A fitter setting up a robot arm needs to see when the shoulder points straight ahead. A mark on the fixed column does this, read against a 17 mm pin that hangs from the arm.
- Seat: a flat milled pad on the column's front, 53.5 mm from the shoulder axis, 25 mm wide and reaching 14 mm down from the column's top edge.
- Threads in the pad: two M3, 14 mm apart, level, 7 mm below that edge and centred on the zero direction.
- The pin's centre is 66 mm from the axis, and its tip passes 15 mm above the column's top.
- A ring 109 mm across is bolted on the column's top before the plate goes on, and overhangs the pad by up to 1 mm.
- Reading: within 2°. One motor turn is 7.2° of arm, and the right turn must be found.
- Indoor use, 1,000 a year.

The mark only has to pick out the right motor turn, so a sight line is enough. At about 56 mm from the axis a line 0.5 mm wide covers 0.5°, but the eye errs by more. Judging the pin's middle to 1 mm is 0.9° at 66 mm. The pin also stands 9.5 mm further out than the line, so looking from 5° to one side adds 0.7°. That makes 1.6°, inside the 2° asked, as long as the fitter looks from straight in front; from 10° aside it is 2.3°, too much.

I cut the plate by laser from 3.04 mm aluminium 5052 sheet and engrave the line on the same machine, 0.3 mm deep. It runs the full 13.5 mm of height, up to the top edge nearest the pin, and stands midway between the screws.

The outline is 25 x 13.5 mm, as wide as the pad and 0.5 mm lower, with 1 mm corners. Two M3 countersinks are 14 mm apart. The cones go about 1.7 mm deep and leave 1.4 mm of straight hole below, so the heads sit flush and don't distract from the line.

The 0.5 mm is left off at the top, as a gap under the ring on the column. At the pad's full 14 mm there would be no gap, and an error of 0.1 mm in the threads or the cut could make the plate foul. The screws stay halfway up the pad, so they sit 6.5 mm below the plate's top edge and 7 mm above its bottom one.

CAD program (CadQuery, mm):

```python
"""Zero plate, drawn lying flat: origin on its back, midway between the screws, y up the column, z away from the shoulder axis."""

import cadquery as cq

CLEAR = {3: 3.4, 4: 4.5, 5: 5.5, 8: 9}
CONE_HEAD = 2.24  # ISO 10642 head over thread diameter
ZERO_W = 25
ZERO_H = 14  # of the pad
ZERO_GAP = 0.5  # from the plate's top edge to the ring on the column
ZERO_T = 3.04
ZERO_PITCH = 14
ZERO_LINE = (0.5, 0.3)

ZERO_HOLES = [(s * ZERO_PITCH / 2, 0) for s in (-1, 1)]

plate = (
    cq.Workplane("XY")
    .moveTo(0, -ZERO_GAP / 2)
    .rect(ZERO_W, ZERO_H - ZERO_GAP)
    .extrude(ZERO_T)
    .edges("|Z")
    .fillet(1)
    .faces(">Z")
    .workplane(origin=(0, 0, 0))
    .pushPoints(ZERO_HOLES)
    .cskHole(CLEAR[3], CONE_HEAD * 3, 90)
    .faces(">Z")
    .workplane(origin=(0, 0, 0))
    .rect(ZERO_LINE[0], ZERO_H)
    .cutBlind(-ZERO_LINE[1])  # J1 is at zero when its stop pin stands over this line
)

result = plate
```
